- Job: closes a soft wrist cuff that anchors a hand-worn research device. The wearer opens it with the other hand, in a hurry if need be.
- The cuff is 40 mm wide and 3 mm thick, with a loop face outside. It laps over itself on the palm side.
- Where it laps, the inner turn's outer face has a radius of 43 mm. Taking the start of the lap as 0°, the outer turn ends at 32°, and the inner turn's loop face continues well past 60°.
- The tab joins the underside of the outer turn to the inner one.
- Load: a snag can pull the cuff along the forearm with 10 N.
- Worn indoors over bare skin, opened many times a day.
- Five a year.

The tab must hold in shear, yet peel off quickly. Hook tape does both against the cuff's own loop face, and at five a year it is simply cut from a strip.

It runs 52° from the start of the lap, about 40 mm along its middle. The first 32° lies under the outer turn, where it is sewn. The other 20°, some 15 mm, stands beyond the cuff's end as the piece to lift. The cuff's loop face runs on beneath it, so bare hooks would hold it down right to the tip and give the fingers no grip. The hooks on its last 10 mm are therefore covered with thin, smooth ribbon, sewn on and cut to the tab's outline.

It is 20 mm wide, centred on the 40 mm cuff, which leaves 10 mm of soft cuff on each side between the hooks and the skin. The free end's corners have a 9.5 mm radius, so it is almost a half round and has no corner to catch a sleeve.

The hook face would be about 740 mm² without the ribbon, and is about 580 mm² with the last 10 mm covered. A 10 N snag then loads it with 10 / 580 = 0.017 N/mm² in shear, which is light work for hook tape. The tape is 1.5 mm thick.

The part in build123d (millimetres):

```python
"""Hook tab."""

import math
from build123d import *

CUFF_WIDE = 40
CUFF_THICK = 3
CUFF_FRONT = -2
BACK_RADIUS, BACK_ANGLE, SIDE_RADIUS, CUFF_FLAT = 40, 28, 17, 4.5  # the wrist's oval, inside the cuff
TAB_WIDE, TAB_THICK, TAB_CORNER, TAB_ANGLE = 20, 1.5, 9.5, 52
SIN, COS = math.sin(math.radians(BACK_ANGLE)), math.cos(math.radians(BACK_ANGLE))
WRIST_HALF = BACK_RADIUS * (1 - COS) + CUFF_FLAT * SIN + SIDE_RADIUS * COS
OVERLAP = CUFF_THICK + TAB_THICK
CUFF_START = Location((BACK_RADIUS * SIN, WRIST_HALF - BACK_RADIUS * (1 - COS), 0), (0, 0, 180 - BACK_ANGLE))
TAB_RUNS = [(BACK_RADIUS, TAB_ANGLE)]  # thin ribbon, not modelled, covers the hooks on the last 10 mm


def round_wrist(start, runs, out):
    """The line that follows the runs, so far outside the cuff's inner face."""
    point, way = (start * Pos(0, -out)).position, start.x_axis.direction
    with BuildLine(mode=Mode.PRIVATE) as line:
        for radius, amount in runs:
            run = JernArc(point, way, radius + out, amount) if radius else Line(point, point + way * amount)
            point, way = run @ 1, run % 1
    return Wire(line.edges())


def band(start, runs, inner, outer):
    a, b = round_wrist(start, runs, inner), round_wrist(start, runs, outer)
    return Face(Wire([*a.edges(), *b.edges(), Edge.make_line(a @ 0, b @ 0), Edge.make_line(a @ 1, b @ 1)]))


end, front = round_wrist(CUFF_START, TAB_RUNS, CUFF_THICK + TAB_THICK / 2) @ 1, CUFF_FRONT - (CUFF_WIDE - TAB_WIDE) / 2
with BuildPart() as part:
    with BuildSketch(Plane.XY.offset(front)):
        add(band(CUFF_START, TAB_RUNS, CUFF_THICK, OVERLAP))
    extrude(amount=TAB_WIDE, dir=(0, 0, -1))
    fillet([part.edges().sort_by_distance((end.X, end.Y, z))[0] for z in (front, front - TAB_WIDE)], TAB_CORNER)

result = part.part
```
